- Front end of a wafer rotor: it ties four rails and two rods together and lets the loaded cassette through.
- Datum: rotor axis, y up, in mm.
- Rails, 19.05 across, to be welded: tenons 6.29 across and 6.35 long at (±65.5, 39) and (±50.5, −41). The lower two carry the cassette's flanks.
- Rods: M4 threads in their ends at (±14.6, 52).
- Cassette: rim 120 wide, its top at y = 33.5; 45° flanks from (±54.5, −23.5) to (±33, −45); foot 66 wide, down to y = −62.5. Hot, it outgrows steel by 1.1 across.
- Wafers: 100 across, centred at y = −2.5, standing above the rim.
- Must pass a 200 mm mouth.
- At 3,000 rpm each lower rail pulls outward with 1,255 N. The rotor is balanced with its cassette.
- Deionized water, nitrogen, up to 100 °C.
- 150 a year.

The opening follows the cassette, as a plain round hole for it would cut into the rails' seats. It leaves 1.5 mm beside rim and foot, enough for the hot cassette's 0.55 mm on each. Its flanks lie 0.2 mm behind the lower rails' surface, so the cassette rests on the rails and not on the ring. A 2 mm chamfer in front guides it in. Above the rim an arch of 103.4 mm clears the wafers by 1.7 mm.

The outside is 190 mm, which passes the 200 mm mouth with 5 mm all round.

The plate is 6.35 mm thick, as long as the tenons. Even without the weld, a lower rail's pull bears on its hole with 1,255 / (6.35 × 6.35) = 31 MPa.

Two 17.5 mm holes near the top are opened further to balance the finished rotor.

316L welds well and doesn't rust in the rinse. The ring is laser-cut; the tenon holes are then reamed, as they set the rails' places.

The part in build123d (millimetres):

```python
"""Rotor ring."""

from functools import cache
from math import cos, radians, sin, sqrt
from build123d import *

SHEET = 6.35
CLEAR = {3: 3.4, 4: 4.5, 5: 5.5, 6: 6.6, 8: 9}
WAFER_R = 50
CASSETTE_RIM = (60, 36)
CASSETTE_FOOT = (33, -60)
CASSETTE_WALL = 54.5
CASSETTE_KNEE = -21
WAFER_OFFSET = 2.5
ROD_GAP = 1.7
ROD_ANGLE = 15
SLEEVE_D = 9.53
ROTOR_R = 95
RAIL_D = 19.05
TENON_D = 6.35
RAIL_SET = 3.7
RING_PLAY, RIM_PLAY = 1.5, 1.8  # round the cassette in the ring and in the guide rails; at 100 C it outgrows the steel by 1.1
RING_LEAD = 2
FLANK_DROP = 0.3
RING_BALANCE = [(17.5, 67), (17.5, 113)]
BALANCE_R = 80
X, Y, Z = Vector(1, 0, 0), Vector(0, 1, 0), Vector(0, 0, 1)
ON_FLOOR = (Align.CENTER, Align.CENTER, Align.MIN)


def ring_of(radius, count, start=0):
    return [(radius * cos(radians(start + k * 360 / count)), radius * sin(radians(start + k * 360 / count))) for k in range(count)]


def both_sides(points):
    """The right half of an outline, completed by its mirror image."""
    return [*points, *[(-p[0], *p[1:]) for p in reversed(points)]]


def outline(points):
    """A polygon through (x, y), or (x, y, corner radius)."""
    with BuildSketch() as sketch:
        Polygon(*[p[:2] for p in points], align=None)
        for p in points:
            if len(p) > 2:
                fillet(sketch.vertices().sort_by_distance((p[0], p[1], 0))[0], p[2])
    return sketch.sketch


def prism(points, start, end, axis="Z", mode=Mode.ADD):
    """An outline on the other two axes (X: y, z; Y: x, z; Z: x, y), extruded from start to end."""
    plane, way = {"X": (Plane.YZ, X), "Y": (Plane.XZ, Y), "Z": (Plane.XY, Z)}[axis]
    extrude(Pos(way * start) * (plane * outline(points)), end - start, dir=way, mode=mode)


def facing(at, way, across=None):
    return Plane(Vector(at), x_dir=across, z_dir=way).location


def boss(places, way, d, length, mode=Mode.ADD):
    with Locations(*[facing(p, way) for p in places]):
        Cylinder(d / 2, length, align=ON_FLOOR, mode=mode)


def drill(places, way, d, depth):
    boss(places, way, d, depth, Mode.SUBTRACT)


def at_z(points, z):
    return [(p[0], p[1], z) for p in points]


CASSETTE_SLOPE = (CASSETTE_FOOT[0], CASSETTE_KNEE - CASSETTE_WALL + CASSETTE_FOOT[0])  # where the 45 degree flank ends
UPPER_RAIL = (CASSETTE_RIM[0] + RIM_PLAY + RAIL_SET, CASSETTE_RIM[1] + RIM_PLAY + RAIL_SET - WAFER_OFFSET)
LOWER_RAIL = ((CASSETTE_WALL + CASSETTE_SLOPE[0] + RAIL_D / sqrt(2)) / 2, (CASSETTE_KNEE + CASSETTE_SLOPE[1] - RAIL_D / sqrt(2)) / 2 - WAFER_OFFSET)
ROD_R = WAFER_R + ROD_GAP + SLEEVE_D / 2
RAILS = both_sides([UPPER_RAIL, LOWER_RAIL])
RODS = both_sides([(ROD_R * sin(radians(ROD_ANGLE)), ROD_R * cos(radians(ROD_ANGLE)) - WAFER_OFFSET)])


def rotor_disc(balance):
    Cylinder(ROTOR_R, SHEET, align=ON_FLOOR)
    drill(at_z(RAILS, 0), Z, TENON_D, SHEET)
    drill(at_z(RODS, 0), Z, CLEAR[4], SHEET)
    for d, angle in balance:
        drill(at_z(ring_of(BALANCE_R, 1, angle), 0), Z, d, SHEET)


def cassette_way():
    side, foot, flank = CASSETTE_RIM[0] + RING_PLAY, CASSETTE_FOOT[0] + RING_PLAY, CASSETTE_KNEE - CASSETTE_WALL - FLANK_DROP
    corners = [(side, CASSETTE_RIM[1] + RING_PLAY, 2), (side, side + flank, 2), (foot, foot + flank, 4), (foot, CASSETTE_FOOT[1] - RING_PLAY, 2)]
    return both_sides([(x, y - WAFER_OFFSET, r) for x, y, r in corners])


@cache
def make_rotor_ring():
    """Its opening passes the loaded cassette."""
    with BuildPart() as part:
        rotor_disc(RING_BALANCE)
        prism(cassette_way(), 0, SHEET, mode=Mode.SUBTRACT)
        chamfer(part.edges(Select.LAST).group_by(Axis.Z)[-1], RING_LEAD)
        drill([(0, -WAFER_OFFSET, 0)], Z, 2 * (WAFER_R + ROD_GAP), SHEET)
    return part.part


result = make_rotor_ring()
```
